One end of a tubular desk lamp is closed by a plug held with two screws. A cover is wanted that hides the screws and finishes the lamp's end.

- Plug: 24.6 mm across and 2 mm thick, with a 7.2 mm hole in its centre. The hole's outer edge has a 0.35 mm chamfer at 45°. A slot 1.9 mm wide runs from the hole to 4.7 mm from the centre, through the plug's full thickness.
- Screw heads lie flush in the plug, 9 mm from the centre.
- Behind the plug, a space 9 mm across and 3 mm deep is free. Wires run beyond it.
- In front, up to 8 mm may be used.
- It goes on by hand in one push, with no glue or further screws, and must not rattle or pull off in use. It may be released from inside the lamp.
- No load but handling; dry indoor air.
- Yearly need: 50,000.

A push fit that cannot be pulled off from outside calls for barbs, and the plug's hole is the place to catch. The cap is moulded in ABS in one piece: a hollow cone, 8 mm high with a 1.4 mm wall, and a central spigot. Two slides in the mould form the neck behind the barbs.

Two crossing slits, 2 mm wide, divide the spigot into four fingers. They run up to the cap's roof, so each finger bends over about 9 mm. Passing the hole takes 0.35 mm of bend, a strain of about 1%. Fingers rooted at the plug's face would be far shorter and strain much more.

The barbs have a sloped tip and a square back, which sits 0.15 mm behind the plug. Within the hole the fingers are 0.08 mm oversize on diameter, so they press on its wall and the cap does not rattle. They are about 3.6 mm wide there, so a finger that meets the plug's 1.9 mm slot bridges it. The tips reach 2 mm behind the plug, about 1 mm short of the wires.

CAD program (CadQuery, mm):

```python
"""End cap. Its spigot is slit into four fingers, which press in the end plug's hole and snap behind it."""

import cadquery as cq

DRAFT = 0.6
END_L = 10
COLLAR_BORE = 25
TUBE_PLAY = 0.4
TUBE_R = (COLLAR_BORE - TUBE_PLAY) / 2
BARB_PLAY = 0.15
PLUG_T = 2
CAP_END_D = 18
CAP_WALL = 1.4
BUSH_D = 7
PLUG_HOLE = BUSH_D + 0.2
PUSH_FIT = 0.08
CAP_BARB, CAP_SLIT = 0.35, 2


def spun(*points):
    """The solid that an outline of (r, z) sweeps about z."""
    return cq.Workplane("XZ").polyline(points).close().revolve(360, (0, 0, 0), (0, 1, 0))


def cap_shell(gap):
    """The cone that ends the bar, with z = 0 on the end plug."""
    top, base, tip = END_L - PLUG_T, TUBE_R - 0.2, CAP_END_D / 2
    return spun((base - CAP_WALL, gap), (base, gap), (base, gap + 0.4), (tip + 0.15, top - 0.4), (tip - 0.3, top), (0, top), (0, top - CAP_WALL), (tip - 0.8, top - CAP_WALL))


bush, barb, top = (PLUG_HOLE + PUSH_FIT) / 2, PLUG_HOLE / 2 + CAP_BARB, END_L - PLUG_T - CAP_WALL
ledge, tip = -PLUG_T - BARB_PLAY, -PLUG_T - 2

spigot = spun((bush - 0.9, tip), (bush - 0.3, tip), (barb, ledge - 0.3), (barb, ledge), (bush, ledge), (bush, 0), (barb, 0), (barb + 0.1, top), (bush - 1, top))

# The slits run past the top of the spigot, so that they part the fingers over their full length
slit = cq.Workplane("XY", origin=(0, 0, tip)).rect(2 * barb + 2, CAP_SLIT).extrude(top - tip + 1, taper=DRAFT)
for angle in (45, 135):
    spigot = spigot.cut(slit.rotate((0, 0, 0), (0, 0, 1), angle))

result = cap_shell(0).union(spigot)
```
